A walking robot is charged by pulling its battery's plug out of a socket in its side, and somebody will tug that lead with 40 N. Design the mount for the socket, 300 a year. It stands upright between two chassis plates, 3.175 mm thick and 47.63 mm apart, which can be slotted. The socket is a flanged XT60 whose body, 15.6 × 8.2 mm with two bevelled corners, passes through the mount. Its flange is 34 × 16 mm with two M3 holes 25 mm apart, and lies on the outer face. The pull is straight outward.

I stand the 34 mm flange on end, which keeps the mount narrow, with its centre 28 mm above the lower plate. The mount is a flat panel, 24 mm wide, laser-cut from 3.175 mm polycarbonate. A 12 mm tab at top and bottom goes into a slot in each plate, so a pull can't drag it out.

The opening follows the body with 0.2 mm of play, bevels included, so the socket goes in only one way up and its polarity is fixed. Two 3.4 mm holes take the M3 screws, which carry 20 N each.

Under 40 N the panel is a beam of 51 mm span. At the opening 15.4 mm of width is left, with a section modulus of 26 mm³. A moment of about 270 N·mm gives 10 MPa there, which leaves plenty for the stress at the corners.

The model, in build123d:

```python
"""Power panel. Drawn flat, its lower shoulders on y = 0; the opening has the socket's two bevels, so that it goes in one way up."""

from build123d import *

PLATE, GAP = 3.175, 47.63
PANEL_PLAY = 0.2
POWER_W = 24
POWER_TAB = 12
CLEAR_M3 = 3.4
LEAD_IN = 0.4
CONNECTOR_W = 15.6
CONNECTOR_H = 8.2
CONNECTOR_HOLES = 25
CONNECTOR_HEIGHT = 28


def connector_outline(inset=0):
    """An XT60 housing across its contacts, keyed by two bevels at its minus side."""
    with BuildSketch() as outline:
        Rectangle(CONNECTOR_W - 2 * inset, CONNECTOR_H - 2 * inset)
        chamfer(outline.vertices().group_by(Axis.X)[0], 2.5 - 0.6 * inset)
    return outline.sketch


with BuildPart() as panel:
    with BuildSketch() as outline:
        with Locations((0, GAP / 2)):
            Rectangle(POWER_W, GAP)
            Rectangle(POWER_TAB, GAP + 2 * PLATE)
        chamfer([v for k in (0, -1) for v in outline.vertices().group_by(Axis.Y)[k]], 2 * LEAD_IN)
        with Locations((0, CONNECTOR_HEIGHT)):
            add(connector_outline(-PANEL_PLAY), rotation=90, mode=Mode.SUBTRACT)
    extrude(amount=PLATE)
    with Locations((0, CONNECTOR_HEIGHT)):
        with GridLocations(0, CONNECTOR_HOLES, 1, 2):
            Hole(CLEAR_M3 / 2)

result = panel.part
```
